Please design the small gear that turns a robot's head. It mounts on a servo's disc horn: 22 mm across, 3 thick, four M3 threads on a 16 mm circle, with the horn's own M3 screw head (5.7 mm across) in the middle. Datum is the horn's outer face, z away from the servo.

It drives an aluminium wheel of 36 teeth, module 1.5, 20° pressure angle, with its axis 45 mm away and its teeth from z -2.5 to 7.5. A hood leaves 21 mm of radius and ends at z 8.9. The servo stalls at 2 N m and normally gives a third of that. People stand right in front, so it has to be quiet, and nobody will ever grease it. 5 a year.

At 45 mm centres and module 1.5 the pair has 60 teeth, so the pinion gets 24. Acetal runs quietly and dry on aluminium. At stall the teeth carry 2 / 0.018 = 111 N, which over 9.5 mm of shared width gives about 23 MPa at the root, roughly a third of acetal's strength. In normal use it is 8.

The gear is 10 wide and 39 across the tips, with its teeth thinned by 0.15 mm for backlash. A 22.1 mm pilot, 2 deep, drops over the horn and centres the teeth, so the screws only clamp. On the far side a 25 mm recess, 3 deep, sinks the M3 heads below the hood and still leaves 3.6 mm under the tooth roots. Between them stays a 5 mm web with four 3.4 mm holes.

An 8 mm bore lets the horn's screw be reached with the gear on. The blank is turned, drilled and hobbed.

CAD program (FreeCAD, mm):

```python
"""Yaw pinion. z = 0 is its face toward the servo, 2 below the horn's outer face."""

import math
import FreeCAD as App
import Part
from FreeCAD import Vector

CLEARANCE = {2: 2.4, 2.5: 2.9, 3: 3.4, 4: 4.5, 5: 5.5}
SERVO_SPLINE = 16.5
SERVO_HORN = 18.5
DISC_D, DISC_PCD = 22, 16
MODULE = 1.5
PINION_TEETH = 24
GEAR_W = 10
BACKLASH = 0.15
PINION_RECESS = (25, 3)


def ring_of(d, count=4, start=45):
    return [Vector(d / 2 * math.cos(a), d / 2 * math.sin(a), 0) for a in (math.radians(start + 360 * k / count) for k in range(count))]


def spline(points):
    curve = Part.BSplineCurve()
    curve.interpolate(points)
    return curve.toShape()


def gear_outline(teeth):
    """Involute teeth of 20 degrees, one of them on +x."""
    pitch, pressure = MODULE * teeth / 2, math.radians(20)
    base, root, tip = pitch * math.cos(pressure), pitch - 1.25 * MODULE, pitch + MODULE

    def involute(r):
        a = math.acos(min(base / r, 1))
        return math.tan(a) - a

    def half(r):
        return (math.pi * MODULE / 2 - BACKLASH) / (2 * pitch) + involute(pitch) - involute(r)

    def polar(r, a):
        return Vector(r * math.cos(a), r * math.sin(a), 0)

    radii, step = [root + (tip - root) * k / 6 for k in range(7)], 2 * math.pi / teeth
    edges = []
    for a in (k * step for k in range(teeth)):
        edges.append(spline([polar(r, a - half(r)) for r in radii]))
        edges.append(Part.Arc(polar(tip, a - half(tip)), polar(tip, a), polar(tip, a + half(tip))).toShape())
        edges.append(spline([polar(r, a + half(r)) for r in radii[::-1]]))
        edges.append(Part.Arc(polar(root, a + half(root)), polar(root, a + step / 2), polar(root, a + step - half(root))).toShape())
    return Part.Face(Part.Wire(edges))


PINION_PILOT, PINION_BORE = (DISC_D + 0.1, SERVO_HORN - SERVO_SPLINE), 8

pinion = gear_outline(PINION_TEETH).extrude(Vector(0, 0, GEAR_W))
pilot_d, pilot_depth = PINION_PILOT
pinion = pinion.cut(Part.makeCylinder(pilot_d / 2, pilot_depth))
recess_d, recess_depth = PINION_RECESS
pinion = pinion.cut(Part.makeCylinder(recess_d / 2, recess_depth, Vector(0, 0, GEAR_W - recess_depth)))
pinion = pinion.cut(Part.makeCylinder(PINION_BORE / 2, GEAR_W))
for point in ring_of(DISC_PCD):
    pinion = pinion.cut(Part.makeCylinder(CLEARANCE[3] / 2, GEAR_W, point))

result = pinion
Part.show(result)
```
